Design the bulkhead that closes the tail of the pod and carries the pusher motor. The pod is a 1.2 mm polycarbonate shell, and at this station its inside is round, about 96.5 mm across. Datum is the centre of that circle, on the rear face. The motor sits on a flat metal cross that bears on the rear face and is held by four M3 screws on an 82 mm circle, at 45° to the vertical. The screws turn into anchor nuts with 12 mm bases, glued to the front face. Four M4 screw heads on a 45 mm circle stand forward out of the cross, and three motor leads pass through it near the middle. Thrust is up to 100 N forward, torque up to 3 N m. Warm air from the pod has to get out here. Showers reach it. 150 a year.

Thrust presses the cross against the plate, so the screws mainly carry torque: 3 N m over four screws at 41 mm is 18 N each. That is easy work for 6 mm birch plywood, and its edge gives a wide glue line to the shell. Round the rim there is about 1,800 mm² of glue, so 100 N makes under 0.06 MPa. The plate is cut flat by laser, and the holes for the screws are drilled. Left bare, it would not stand the showers: birch plywood takes up water, fastest at its cut edges, and swells. So both faces and the edges of the bore, slots and holes get two coats of thin epoxy after drilling, sanded dull where the nuts are glued; the glue line seals the rim.

The outline follows the inside of the shell, less 0.15 mm for glue. A 56 mm bore clears the M4 heads, which reach 26.3 mm from the centre, and lets the leads through. The four 3.4 mm holes lie on the 82 mm circle, and a 12 mm nut base there still ends inside the rim. Between them, four slots of 30 × 8 mm let the air out, about 900 mm² in all. They lie on the vertical and horizontal lines, well clear of the nuts.

The part in OpenSCAD (millimetres):

```openscad
// Firewall.

$fn = 96;

BOND = 0.15;  // glue line under a skin
CLEAR_3 = 3.4;  // clearance hole
POD_WALL = 1.2;
POD_LEAN = 0.02;
// The pod's outer section at the firewall, from its widest line
POD_HALF = 49.4846;
POD_BELOW = 49.4887;
POD_ABOVE = 49.4759;
PLY = 6;
CROSS_PCD = 82;
FIREWALL_BORE = 56;

function hull_point(turn) =
    let (rise = (turn < 180 ? POD_ABOVE : POD_BELOW) * sin(turn))
    [(POD_HALF - POD_LEAN * abs(rise)) * cos(turn), rise];

// The room inside the pod
module pod_cut(depth = POD_WALL + BOND) {
    offset(delta = -depth)
        polygon([for (turn = [0 : 359]) hull_point(turn)]);
}

module slot(length, width) {
    hull()
        for (side = [-1, 1])
            translate([0, side * (length - width) / 2])
                circle(d = width);
}

// birch plywood; two coats of thin epoxy seal all but the rim, which is glued
rotate([90, 0, 90])
    linear_extrude(PLY)
        difference() {
            pod_cut();
            circle(d = FIREWALL_BORE, $fn = 192);
            for (turn = [45 : 90 : 315])
                rotate(turn)
                    translate([CROSS_PCD / 2, 0])
                        circle(d = CLEAR_3);
            for (turn = [0 : 90 : 270])  // cooling air leaves here
                rotate(turn)
                    translate([38, 0])
                        slot(30, 8);
        }
```
